- The fixed rear strip of a truck's hood. The lid hinges on it, and it carries two emergency stops.
- Datum: the hood's top face, and the rear face of the 10 mm bulkhead that carries the strip; f forward.
- Outer shape flush with the lid: top flat to x = ±285, then straight slopes to x = ±400 at 260 lower. There the side plates run back to f = -50.
- The lid's rear edge is at f = 95 and needs a 3 mm gap.
- Two hinges at x = ±210, each with two M5 screws 36 apart at f = 78.5. A gas spring lifts the right one with up to 400 N.
- Behind the top, a moving mast needs an opening from x = -238 to 238, rearward of f = 22. A 2 mm finger guard is welded upright under the opening's front edge.
- Emergency stops: 22 mm devices with 60 mm collars, one on each slope, at f = 46, 40 below the top.
- 60 a year.

Two bends make this shape from one strip, so it is laser-cut S235 folded on the press brake. The bends have a 15 mm outside radius. Each stop's 60 mm collar still lies on flat metal, about 4 mm below the bend.

The mast's opening leaves a bridge only 70 mm deep between the slopes, and the right hinge pulls on it 28 mm from its end. In 3 mm sheet that bends it to at most 400 x 28 / 105 = 107 MPa. The hinge's pin lies at f = 93.5, 36.5 mm ahead of the bridge's middle, so the pull also twists it, with 400 x 36.5 / 210 = 69.5 MPa of shear. Together that is √(107² + 3 x 69.5²) = 161 MPa, and DC01 may yield from 140. The finger guard holds only the bridge's rear edge, and is not counted.

So in DC01 the strip would be too weak: the stress is 15% over the lowest yield. That is why it is of S235, which yields from 235, 1.46 times the stress. In 2 mm the bending alone would be 240 MPa.

The hinge holes are 6.4 mm for pressed-in M5 nuts, since a 3 mm sheet is too thin for a good thread. The stops get the usual 22.5 mm holes.

On top the strip ends 1 mm short of the bulkhead's rear face, which leaves a ledge for the weld. Down the slopes its rear edge runs back to meet the ends of the side plates.

The model, in CadQuery:

```python
"""Hood arch."""

from math import atan, cos, sin, tan, pi
import cadquery as cq

HALF, BODY_TOP, HOOD_TOP, HOOD_HALF = 400, 1140, 1400, 285
SEAM = 3
CORNER_R = 15
HOOD_SEAM = -135
ARCH_T = 3  # of S235; DC01 could yield at the right hinge
NOOK_HALF = 238
NOOK_Y = -62
SIDE_REAR = 10
HINGE_HOLES = (15, 18)
HOOD_HINGE_X = 210
PANEL_HOLE = 22.5
STOP_Y = -86
STOP_Z = 1360
MAST_Y = -40
CLINCH_HOLE = 6.4
HOOD_HINGE_Y = HOOD_SEAM + SEAM / 2
HOOD_SLOPE = atan((HALF - HOOD_HALF) / (HOOD_TOP - BODY_TOP))
SIDES = (1, -1)


def pair(pitch, middle=0):
    return middle + pitch / 2, middle - pitch / 2


def on_slope(side, y, z):
    """The plane of the hood's sloping side."""
    return cq.Plane(
        origin=(side * (HALF - (z - BODY_TOP) * tan(HOOD_SLOPE)), y, z),
        xDir=(0, 1, 0),
        normal=(side * cos(HOOD_SLOPE), 0, sin(HOOD_SLOPE)),
    )


HOOD_HINGE_SCREW_X = [x for s in SIDES for x in pair(2 * HINGE_HOLES[1], s * HOOD_HINGE_X)]


def make_hood_arch():
    """The fixed rear strip of the hood, as it stands on the truck: z is up from the floor and y rearward.
    The hood's top is at z = 1400 and the bulkhead's rear face at y = -40, so f = -40 - y."""
    low = BODY_TOP + ARCH_T * sin(HOOD_SLOPE)
    foot, rear = on_slope(1, 0, low).origin.x, MAST_Y - 1
    inner_foot = foot - ARCH_T * cos(HOOD_SLOPE)
    inner_half = HOOD_HALF - ARCH_T * tan((pi / 2 - HOOD_SLOPE) / 2)

    # The bent sheet
    arch = (
        cq.Workplane("XZ", origin=(0, SIDE_REAR, 0))
        .polyline([
            (foot, low), (HOOD_HALF, HOOD_TOP), (-HOOD_HALF, HOOD_TOP), (-foot, low),
            (-inner_foot, BODY_TOP), (-inner_half, HOOD_TOP - ARCH_T),
            (inner_half, HOOD_TOP - ARCH_T), (inner_foot, BODY_TOP),
        ])
        .close()
        .extrude(SIDE_REAR - HOOD_SEAM - SEAM)
    )
    arch = arch.edges("|Y and >>Z[-2]").fillet(CORNER_R - ARCH_T)
    arch = arch.edges("|Y and >Z").fillet(CORNER_R)

    # The sloping rear edge
    arch = arch.cut(
        cq.Workplane("YZ")
        .polyline([(SIDE_REAR, BODY_TOP + 10), (SIDE_REAR, HOOD_TOP), (rear, HOOD_TOP), (rear, HOOD_TOP - 20)])
        .close()
        .extrude(HALF, both=True)
    )

    # The nook in the top
    arch = arch.cut(
        cq.Workplane("XY", origin=(0, (NOOK_Y + SIDE_REAR) / 2, HOOD_TOP))
        .rect(2 * NOOK_HALF, SIDE_REAR - NOOK_Y)
        .extrude(-ARCH_T)
    )

    # Hinge and stop holes
    arch = arch.cut(
        cq.Workplane("XY", origin=(0, 0, HOOD_TOP))
        .pushPoints([(x, HOOD_HINGE_Y + HINGE_HOLES[0]) for x in HOOD_HINGE_SCREW_X])
        .circle(CLINCH_HOLE / 2)
        .extrude(-ARCH_T)
    )
    for s in SIDES:
        arch = arch.cut(cq.Workplane(on_slope(s, STOP_Y, STOP_Z)).circle(PANEL_HOLE / 2).extrude(-ARCH_T))
    return arch


result = make_hood_arch()
```
